A flat outrunner motor drives an aircraft's propeller directly. This part joins its magnet ring, shaft and propeller hub, and turns with them over the fixed windings.

Heights are measured down from the face on which the hub sits.
- Hub: 62 mm long and 15 mm wide, with round ends, flat on that face; two M3 x 10 screws, 15 mm apart along its length, through 5 mm of hub.
- Shaft: 6.02 mm seat, pressed in; its head, 8.94 mm across, rests on that same face, inside the hub.
- Bearing preload washer: 8.8 mm across, its top at 5.7 mm.
- Magnet ring: 68 mm outside, 64.6 mm inside, 53 g, its top at 4 mm. It must run true.
- Windings: between radii of 20 and 28 mm, their tops at 3.8 mm. They need cooling air.
- 54 N of thrust, 1.5 N m, 4,800 rpm.
- Rain. 1,200 a year.

Concentricity comes first, so the bell is turned from 6061-T6. The shaft's bore is 6 mm, for a press fit. A spigot 64.54 mm across enters the magnet ring by 1.7 mm and centres it within 0.03 mm; the ring butts against the rim above.

The web is 3 mm thick. Its underside passes 0.8 mm above the windings, which leaves no room for a thicker one. In the middle, inside the windings, a 22 mm boss goes down to 5.7 mm. It meets the preload washer, lengthens the shaft's seat and gives the hub's M3 screws their thread. They use 5 mm of it and do not come through.

Four windows are then milled in the web, out to a radius of 28.5 mm. They take up 58% of that circle, but the hub covers most of the two that lie under its ends, so that 43% stays open to the air. What remains is an H: a bridge 30 mm wide under the hub and two bars, each 4 mm wide, that run out to the rim.

The part in FreeCAD (millimetres):

```python
"""Motor bell. z points up, and the face on which the hub sits lies at z = 19."""

import FreeCAD as App
import Part
from FreeCAD import Vector

BEARING_BORE = 6
MOTOR_D = 68
YOKE_BORE = 64.6
YOKE_Z = (2.5, 15)
BELL_TOP, BELL_WEB, BELL_LOW, BELL_CHAMFER, BELL_BOSS_D, BELL_RIM_R = 19, 16, 13.3, 2.5, 22, 30.5
WINDOW_R, BAR_Y, BRIDGE_X, WINDOW_CORNER = 28.5, (10.5, 14.5), 15, 2.2
HUB_SCREW_X = 7.5


def lead_in(at, along, d, size):
    return Part.makeCone(d / 2 + size, d / 2, size, at, along)


def turned(profile):
    """A body of revolution about z, from its (radius, z) corners."""
    points = [Vector(r, 0, z) for r, z in profile]
    face = Part.Face(Part.makePolygon(points + points[:1]))
    return face.revolve(Vector(0, 0, 0), Vector(0, 0, 1), 360)


BELL_SPIGOT_R = YOKE_BORE / 2 - 0.03
BELL_DRILLING = [Part.makeCylinder(3 / 2, BELL_TOP - BELL_LOW, Vector(side * HUB_SCREW_X, 0, BELL_LOW))
                 for side in (-1, 1)]

outer, bore = MOTOR_D / 2, BEARING_BORE / 2
bell = turned([(bore, BELL_TOP), (bore, BELL_LOW), (BELL_BOSS_D / 2, BELL_LOW),
               (BELL_BOSS_D / 2, BELL_WEB), (BELL_RIM_R, BELL_WEB), (BELL_RIM_R, BELL_LOW),
               (BELL_SPIGOT_R, BELL_LOW), (BELL_SPIGOT_R, YOKE_Z[1]),
               (outer, YOKE_Z[1]), (outer, BELL_TOP - BELL_CHAMFER), (outer - BELL_CHAMFER, BELL_TOP)])

web = BELL_TOP - BELL_WEB
disc = Part.makeCylinder(WINDOW_R, web, Vector(0, 0, BELL_WEB))
disc.rotate(Vector(0, 0, 0), Vector(0, 0, 1), 25)  # puts the seam inside a bar, clear of the windows
bars = [Part.makeBox(MOTOR_D, BAR_Y[1] - BAR_Y[0], web, Vector(-MOTOR_D / 2, y, BELL_WEB))
        for y in (BAR_Y[0], -BAR_Y[1])]
bridge = Part.makeBox(2 * BRIDGE_X, 2 * BAR_Y[0], web, Vector(-BRIDGE_X, -BAR_Y[0], BELL_WEB))
windows = []
for window in disc.cut(bars[0]).cut(bars[1]).cut(bridge).Solids:
    corners = [e for e in window.Edges if e.BoundBox.ZLength > web / 2]
    windows.append(window.makeFillet(WINDOW_CORNER, corners))

for tool in windows + BELL_DRILLING:
    bell = bell.cut(tool)
bell = bell.cut(lead_in(Vector(0, 0, BELL_TOP), Vector(0, 0, -1), BEARING_BORE, 0.3))

result = bell
Part.show(result)
```
